A surveyor aims and focuses by hand with three knobs on the side of the instrument, often in gloves and rain. Each sits on an encoder shaft that stands square to the cover: 6 mm across from 3.3 to 12.8 mm over the cover's face, with a flat 1.5 mm from its axis that begins at 5.8 mm. A 10 mm hexagon nut round the shaft reaches 2.5 mm over the cover and has to disappear, and the next knob's axis is 45 mm away. The knob must turn the shaft without slip under 10 N at its rim, clear the cover, and come off for service; with three to an instrument, that makes 4,500 a year.

Gloved fingers need diameter and grip, and the neighbour at 45 mm needs distance. A knob 31 mm across leaves 14 mm between the two. Its 24 shallow flutes, 0.6 mm deep, give hold in the wet.

It is moulded in PC-ABS as a cup, 14.3 mm high with walls of about 2 mm, cored from below. The hollow hides the nut, and the rim ends 0.6 mm over the cover. In the middle stands a 9.2 mm boss with a D-shaped bore, which tapers slightly toward its end, so that the shaft enters easily and is centred at the top.

The flat carries the 10 N × 15.5 mm = 0.16 N m. To keep the knob on, a block beside the boss holds an M3 thread, 7 mm long, for a set screw that bears on the flat. It is reached through a 3.2 mm hole in the rim, so the knob comes off with a hexagon key. Hole and thread are cut after moulding, which saves a side slide in the tool.

CAD program (CadQuery, mm):

```python
"""Side knob. Its axis is z, which points away from the cover; z = 0 is the rim, 0.6 mm over the cover's face."""

import math
import cadquery as cq

KNOB_D = 31
KNOB_SCREW_Z = 9
KNOB_FLAT = 1.5


def post(at, d, length, draft=0):
    """A round boss or pin, d across at its start; it widens by draft degrees a side."""
    end = d / 2 + length * math.tan(math.radians(draft))
    return cq.Solid.makeCone(d / 2, end, length, cq.Vector(*at), cq.Vector(0, 0, 1))


def knob_moulding():
    r = KNOB_D / 2
    knob = (
        cq.Workplane("XZ")
        .polyline([(r, 0), (r - 0.3, 11), (r - 2.5, 14.3), (0, 14.3), (0, 12.3), (r - 3.6, 12.3), (r - 2.3, 10.4), (r - 2, 0)])
        .close()
        .revolve(360, (0, 0, 0), (0, 1, 0))
        .edges(">Z")
        .fillet(2)
    )

    flute = post((0, 0, -0.1), 2.6, 14.6, 1.5)
    flutes = cq.Workplane("XY").polarArray(r + 0.7, 0, 360, 24).eachpoint(lambda loc: flute.moved(loc))
    knob = knob.cut(flutes)

    boss = post((0, 0, 5.5), 9.2, 7.2, 1)
    screw_boss = (
        cq.Workplane("XY", origin=(0, 5.2, 5.5))
        .placeSketch(
            cq.Sketch().rect(6, 6.4).vertices().fillet(1),
            cq.Sketch().rect(6.24, 6.64).vertices().fillet(1.12).moved(cq.Location(cq.Vector(0, 0, 7.2))),
        )
        .loft(ruled=True)
    )
    knob = knob.union(boss).union(screw_boss)

    # 6 mm D shaft
    flat = (
        cq.Workplane("XY", origin=(0, (KNOB_FLAT + 0.05 + 4) / 2, 4))
        .rect(7.8, 3.75 - KNOB_FLAT)
        .workplane(offset=9)
        .rect(8, 3.95 - KNOB_FLAT)
        .loft(ruled=True)
    )
    shaft = cq.Workplane(obj=post((0, 0, 5), 6.25, 7.3, -0.6)).cut(flat)
    return knob.cut(shaft)


# for the set screw
screw_access = cq.Workplane("XZ", origin=(0, KNOB_D / 2, KNOB_SCREW_Z)).circle(3.2 / 2).extrude(3)
screw_thread = cq.Workplane("XZ", origin=(0, 8.5, KNOB_SCREW_Z)).circle(3 / 2).extrude(8.5 - KNOB_FLAT)

result = knob_moulding().cut(screw_access).cut(screw_thread)
```
